This is the fixed root of a digit in a prosthetic hand, the same for thumb and fingers. Origin on the knuckle pin; x along the straight digit, z toward its back.

- **Digit:** its fork is 9.2 mm wide inside, with a floor at x 6.9 and ends of 7.3 mm radius. It turns on a 5 mm pin from 0 to 90°, and must stop at straight.
- **Hand:** a recess 20.5 mm wide, with its floor at x −13.5, back to z 8.5 and open to the palm, with a 9.2 mm wide notch behind it above x −4.4. The floor may be pocketed to x −23. An M3 × 8 screw comes up the x axis, its head bearing at x −26.
- **Cord:** it leaves through a 3 × 3 mm ceramic eyelet for another at x 15, z −8.2 in the digit. At 51° it must pull at least 13.5 mm from the pin.
- **Elastic:** 2 mm, passing behind the pin.

Load: 30 N at a tip 92 mm away, backward or sideways. 750 a year.

Backward load decides most of this block. At the pin it is 30 × 92 = 2.8 N m, held by a stop about 4.9 mm off the axis, so the stop face sees some 560 N.

The tongue is 8.3 mm wide and round about the pin at 6.3 mm, which clears the fork's floor by 0.6 mm. Only a raised face, from 3 mm off the axis, reaches 6.9 mm and meets the floor at straight. A lug behind it backs it up.

The foot sits at x −16 and reaches 7.5 mm behind the screw. The screw then carries 30 × 108/7.5 = 430 N, and under the sideways load, where the foot reaches only 7 mm, 30 × 108/7 = 460 N, in an M3 insert in a peg 10 mm square and 6 mm long, which also stops the block from turning.

A nose holds the eyelet at x −14, z −11.4, which puts the cord 15.1 mm from the pin at 51°. The elastic lies in a 2.6 mm groove over a rounded cam.

It is sintered in PA12 on its side; pin bore and eyelet seat are reamed.

The part in CadQuery (millimetres):

```python
"""Knuckle block. The root of a digit; its peg is drawn into the hand by a screw from within."""

import math
import cadquery as cq

KNUCKLE_BORE = 5
TONGUE_WIDTH = 8.3
BALL = 7.3  # how far the digit's fork reaches past the pin
KNUCKLE_R = 6.3
TONGUE_GAP, STOP_FOOT, STOP_RAMP = 0.6, 3, 2
KNUCKLE_STOP = KNUCKLE_R + TONGUE_GAP
SEAT, PLINTH_TOP = -16, -8.5
PLINTH_WIDTH, PLINTH_NOSE, PLINTH_BACK = 14, -14.5, 7.5
LUG_FOOT, LUG_BACK = -4, 12
PEG, PEG_LENGTH = 10, 6
PRINT_PLAY = 0.2  # a side, between sintered pieces
GROOVE = 2.6
EYELET_LENGTH = 3
EYELET_MOUTH = 2.5
EYELET_SEAT = 3.2
NOSE = cq.Location((-14, 0, -11.4), (0, 1, 0), 105)  # the eyelet in a knuckle block
KNUCKLE_CAM = (2.8, 0.2, 3.5)
LUG_MOUTH = 5.1
LEAD_IN = 0.3
M3 = 3
FAR = 200  # past everything


def cam_top(cam):
    return cam[1] + cam[2]


def rounded_polygon(corners):
    """A sketch through (x, y, corner radius)."""
    points = [c[:2] for c in corners]
    outline = cq.Sketch().polygon(points + points[:1])
    for x, y, radius in corners:
        if radius:
            outline = outline.vertices(cq.selectors.NearestToPointSelector((x, y, 0))).fillet(radius).reset()
    return outline


def eyelet_seat(toward, past):
    """The bore that an eyelet is glued into, with a lead-in, and open so far toward that end of its axis."""
    end, bore = toward * EYELET_LENGTH / 2, EYELET_SEAT / 2
    return (
        cq.Workplane("XZ")
        .polyline([(0, -end), (bore, -end), (bore, end - toward * LEAD_IN), (bore + LEAD_IN, end + toward * PRINT_PLAY),
                   (bore + LEAD_IN, end + toward * past), (0, end + toward * past)])
        .close()
        .revolve(360, (0, 0), (0, 1))
    )


def middle_slot(outline, width):
    """An outline in the block's middle plane, so wide."""
    return cq.Workplane("XZ").placeSketch(outline).extrude(width / 2, both=True)


def plinth_outline(play=0.0):
    """A knuckle block's foot, as (y, z): round toward the palm."""
    half, nose, back = PLINTH_WIDTH / 2 + play, PLINTH_NOSE - play, PLINTH_BACK + play
    return rounded_polygon([(-half, nose, half - 1), (half, nose, half - 1), (half, back, 3 + play), (-half, back, 3 + play)])


def elastic_groove(cam, start, roof):
    """The groove that runs from x = start over a tongue's cam, under a roof of (x, z) corners. The elastic's lever grows with the cord's as the joint bends."""
    x, z, radius = cam
    side, foot = math.copysign(1, x), -BALL - 1
    # The floor leaves the cam on a tangent to a point below the pin.
    slant = math.atan2(abs(x), z - foot) + math.asin(radius / math.hypot(x, z - foot))
    corner = side * (cam_top(cam) - foot) * math.tan(slant)
    end = side * (BALL + 5)
    return middle_slot(rounded_polygon([(start, cam_top(cam), 0), (corner, cam_top(cam), radius), (0, foot, 0), (end, foot, 0), (end, roof[0][1], 0),
                                        *((*at, 0) for at in roof), (start, roof[-1][1], 0)]), GROOVE)


def knuckle_tongue():
    outline = rounded_polygon([(PLINTH_TOP - 2, -KNUCKLE_R, 0), (KNUCKLE_R, -KNUCKLE_R, KNUCKLE_R), (KNUCKLE_R, STOP_FOOT - STOP_RAMP, 0),
                               (KNUCKLE_STOP, STOP_FOOT, 0), (KNUCKLE_STOP, LUG_BACK, 5.5),
                               (LUG_FOOT, LUG_BACK, 3), (LUG_FOOT, PLINTH_BACK - 0.2, 1), (PLINTH_TOP - 2, PLINTH_BACK - 0.2, 0)])
    return middle_slot(outline, TONGUE_WIDTH).faces("|Y").edges("not <X").fillet(0.4)


# Plinth, sloping to a nose that the cord passes through.
slope = rounded_polygon([(SEAT, -17, 0), (PLINTH_TOP, -8, 9), (PLINTH_TOP, 20, 0), (SEAT, 20, 0)])
block = (
    cq.Workplane("YZ", origin=(SEAT, 0, 0))
    .placeSketch(plinth_outline())
    .extrude(-SEAT)
    .intersect(middle_slot(slope, 2 * FAR))
    .edges()
    .filter(lambda e: e.BoundingBox().xmin > SEAT + 1 and e.BoundingBox().ylen < PLINTH_WIDTH - 3)
    .fillet(1.2)
)

# Tongue, with the lug that stops the finger at straight.
block = block.union(knuckle_tongue())

peg = (
    cq.Workplane("YZ", origin=(SEAT, 0, 0))
    .rect(PEG, PEG)
    .extrude(-PEG_LENGTH)
    .edges("|X")
    .fillet(2)
    .faces("<X")
    .edges()
    .chamfer(0.6)
)
block = block.union(peg)
block = block.cut(cq.Workplane("YZ", origin=(SEAT - PEG_LENGTH, 0, 0)).circle((M3 + 1) / 2).extrude(PEG_LENGTH - 0.5))
block = block.cut(cq.Workplane("XZ").circle(KNUCKLE_BORE / 2).extrude(FAR, both=True))

# The eyelet goes into the nose from the seat.
block = block.cut(cq.Workplane(obj=eyelet_seat(-1, past=2).val().moved(NOSE)))
block = block.cut(cq.Workplane(obj=cq.Workplane("XY").circle(EYELET_MOUTH / 2).extrude(6).val().moved(NOSE)))

# The elastic comes up the back of the peg, and passes under the lug.
roof = [(KNUCKLE_STOP, LUG_MOUTH), (KNUCKLE_CAM[0] + 1, cam_top(KNUCKLE_CAM) + GROOVE)]
block = block.cut(elastic_groove(KNUCKLE_CAM, SEAT - PEG_LENGTH - 1, roof))

result = block
```
